Each toy car has four wheels, so 40,000 of these are needed a year to carry a soft tyre on a 2 mm steel axle, plain at the front and knurled at the rear. From the wheel's outer face, the axle ends at 4 mm, the tyre is 10.5 mm wide with a bore of 20.8 mm for the first 2.7 mm and 25.8 mm beyond, and an inner groove 27 mm across whose square edge lies at 7 mm, and the gearbox flange begins at 17 mm. A jammed rear wheel sees 19 mN·m, and the wheel must resist a 20 N pull along the axle; pupils press it on by hand press.

The front axle gives nothing to hold but a smooth rod, so the bore has to grip for years without splitting. Polypropylene stretches well and moulds cheaply at 40,000 a year.

- **Bore:** 1.9 mm, ±0.045 mm, and 8 mm deep in a 5 mm boss. The boss stands 1.5 mm beyond the rim to gain that length. Its floor stops the axle at 4 mm. The pull-off force is estimated at 25 N after creep and needs testing. A 0.3 mm lead-in starts the rod.
- **Rim:** 26.4 mm across, with a bead 0.6 mm high. The tyre rides up the bead's ramp and drops behind its square back at 7 mm.
- **Spokes:** five forked spokes, dished, each with a 1 mm rib behind its fork that ties boss to rim. All the openings draw along the axle, so the mould needs no slide.

CAD program (CadQuery, mm):

```python
"""Hub. The outer face lies on z = 0."""

import math
import cadquery as cq

DRAFT, RIB_DRAFT = 1, 0.6
LEAD_IN = 0.3
HUB_BORE = 1.9
AXLE_INSET = 4  # from a wheel's outer face to the floor of its bore
WHEEL_W = 10.5
BEAD_Z, BEAD_H, BEAD_RAMP, BEAD_LAND = 7, 0.6, 1.2, 0.5  # round the rim, in a groove of the tyre
LIP_R, BARREL_R, RIM_WALL = 10.7, 13.2, 1
SPOKES, SPOKE_TIP, SPOKE_FACE, SPOKE_BACK, DISH_R = 5, 1.6, 2.7, 4, 4.2
FORK_GAP = [(4.4, 0), (5, 1.1), (7, 2.3), (11, 2.5)]  # half of the opening in a forked spoke
SPOKE_GAP = [(3, 0.5), (5.6, 0.7), (7.6, 1.2), (11, 3.7)]  # half of the opening between two spokes
FORK_BLENDS, SPOKE_BLENDS = (0.8, 2.5, 6), (0.4, 6, 1.5)  # radii at their corners
LUG_D, LUG_R, LUG_DEPTH = 1.3, 3.2, 0.4
BOSS_D, BOSS_END, HUB_RIB_ENDS = 5, 12, (9.5, 6.5)


def mirrored(half):
    return [*half, *[(x, -y) for x, y in reversed(half) if y]]


def middle(a, b):
    return (a + b) / 2


def rim_line():
    """The rim's outside as (r, z), from the lip to the inner edge. The tyre rides up the bead's ramp and drops behind its square back."""
    lean, crest, ramp = math.tan(math.radians(DRAFT)), BARREL_R + BEAD_H, BEAD_Z - BEAD_LAND - BEAD_RAMP
    seat = BARREL_R - lean * (ramp - SPOKE_FACE)
    return [(LIP_R, 0), (LIP_R + lean * SPOKE_FACE, SPOKE_FACE), (seat - 0.5, SPOKE_FACE), (seat, SPOKE_FACE + 0.5), (BARREL_R, ramp),
            (crest - lean * BEAD_LAND, BEAD_Z - BEAD_LAND), (crest, BEAD_Z), (BARREL_R, BEAD_Z), (BARREL_R - lean * (WHEEL_W - BEAD_Z), WHEEL_W)]


def spoke_opening(half, blends):
    points = mirrored(half)[::-1]
    opening = cq.Sketch().polygon([*points, points[0]])
    for (x, y), radius in zip(half, blends):
        corners = cq.selectors.BoxSelector((x - 1e-4, -y - 1e-4, -1), (x + 1e-4, y + 1e-4, 1))
        opening = opening.vertices(corners).fillet(radius).reset()
    return opening


lean = math.tan(math.radians(DRAFT))

hub = cq.Workplane("XY", origin=(0, 0, SPOKE_TIP)).circle(LIP_R - RIM_WALL / 2).extrude(SPOKE_BACK - SPOKE_TIP)
for gap, blends, start in ((FORK_GAP, FORK_BLENDS, 0), (SPOKE_GAP, SPOKE_BLENDS, 180 / SPOKES)):
    opening = cq.Workplane("XY").placeSketch(spoke_opening(gap, blends)).extrude(SPOKE_BACK)
    for i in range(SPOKES):
        hub = hub.cut(opening.rotate((0, 0, 0), (0, 0, 1), start + i * 360 / SPOKES))

# the spokes are dished
dish = (
    cq.Workplane("XZ")
    .polyline([(0, SPOKE_TIP), (LIP_R, SPOKE_TIP), (DISH_R, SPOKE_FACE), (0, SPOKE_FACE)])
    .close()
    .revolve(360, (0, 0, 0), (0, 1, 0))
)

rim = (
    cq.Workplane("XZ")
    .polyline([*rim_line(), (BARREL_R - RIM_WALL, WHEEL_W), (BARREL_R - RIM_WALL - lean * (WHEEL_W - SPOKE_BACK), SPOKE_BACK),
               (LIP_R - RIM_WALL, SPOKE_BACK), (LIP_R - RIM_WALL + lean * SPOKE_BACK, 0)])
    .close()
    .revolve(360, (0, 0, 0), (0, 1, 0))
)

ribs = (
    cq.Workplane("XY", origin=(0, 0, SPOKE_BACK))
    .polarArray(middle(BOSS_D / 4, BARREL_R - RIM_WALL / 2), 0, 360, SPOKES)
    .rect(BARREL_R - RIM_WALL / 2 - BOSS_D / 4, RIM_WALL)
    .extrude(HUB_RIB_ENDS[0] - SPOKE_BACK, taper=RIB_DRAFT)
)
rib_limit = (
    cq.Workplane("XZ")
    .polyline([(0, 0), (BARREL_R, 0), (BARREL_R, HUB_RIB_ENDS[1]), (0, HUB_RIB_ENDS[0])])
    .close()
    .revolve(360, (0, 0, 0), (0, 1, 0))
)

boss = cq.Workplane("XY", origin=(0, 0, SPOKE_BACK)).circle(BOSS_D / 2).extrude(BOSS_END - SPOKE_BACK, taper=DRAFT)

lugs = (
    cq.Workplane("XY", origin=(0, 0, SPOKE_FACE))
    .polarArray(LUG_R, 0, 360, SPOKES)
    .circle(LUG_D / 2)
    .extrude(LUG_DEPTH)
)

result = (
    hub.cut(dish)
    .union(rim)
    .union(ribs.intersect(rib_limit))
    .union(boss)
    .faces(">Z")
    .workplane(origin=(0, 0, BOSS_END))
    .cskHole(HUB_BORE, HUB_BORE + 2 * LEAD_IN, 90, BOSS_END - AXLE_INSET)
    .cut(lugs)
)
```
